- Front leg in the side frame of a therapy chair: it carries the seat rail on the floor runner.
- Datum: a point on the runner's axis. The runner is a level round steel tube, 30 mm across with a 1.5 mm wall.
- The seat rail is the same tube, in the same upright plane. The leg's axis meets the rail's axis 162 mm behind the datum and 344 mm above it.
- The rail falls 5° toward the rear.
- Load: 830 N straight down at the rail, from a 135 kg patient.
- Indoor use, wiped with disinfectant.
- 600 a year, two in each chair.

The two axes lie 381 mm apart on a line that leans 25° from upright. Because the load is vertical, it bends the leg: 830 N × 162 mm = 135 N·m. I take the same 30 × 1.5 mm tube as the neighbours, with a section modulus of 910 mm³. Even if one end took the whole moment, that gives 148 MPa, within S235.

The tube is sawn and both ends are coped with a 30 mm hole saw, so each sits round its neighbour and can be welded all round. The copes differ by 5°: about 65° to the runner and 70° to the rail. Their ears stop 6 mm short of the neighbour's axis. Run on further, they would thin to a feather edge that burns away in welding.

The part in FreeCAD (millimetres):

```python
"""Front leg, drawn upright: the origin is the datum on the runner's axis, z runs along the leg to the rail and +y faces the rear. In the chair the leg leans 25 degrees to the rear."""

import math

import FreeCAD as App
import Part
from FreeCAD import Vector

TUBE = (30, 1.5)
RUNNER_Z = 22
STRUT_Y = (-190, -28)
SEAT_Z, SEAT_TILT, EAR = 364, 5, 6  # EAR: a coped tube stops this short of the other's axis
X, Y, Z = Vector(1, 0, 0), Vector(0, 1, 0), Vector(0, 0, 1)

SEAT = App.Placement(Vector(0, 0, SEAT_Z), App.Rotation(X, -SEAT_TILT))
STRUT = SEAT.multVec(Vector(0, STRUT_Y[1], 0)) - Vector(0, STRUT_Y[0], RUNNER_Z)
STRUT_RAKE = math.degrees(STRUT.getAngle(Z))


def cross_hole(z, d, way=X):
    return Part.makeCylinder(d / 2, 80, Vector(0, 0, z) - way * 40, way)


def round_tube(size, start, end):
    base = Vector(0, 0, start)
    outer = Part.makeCylinder(size[0] / 2, end - start, base)
    return outer.cut(Part.makeCylinder(size[0] / 2 - size[1], end - start, base))


tube = round_tube(TUBE, EAR, round(STRUT.Length) - EAR)
tube = tube.cut(cross_hole(0, TUBE[0], App.Rotation(X, STRUT_RAKE).multVec(Y)))
tube = tube.cut(cross_hole(STRUT.Length, TUBE[0], App.Rotation(X, STRUT_RAKE - SEAT_TILT).multVec(Y)))

result = tube
Part.show(result)
```
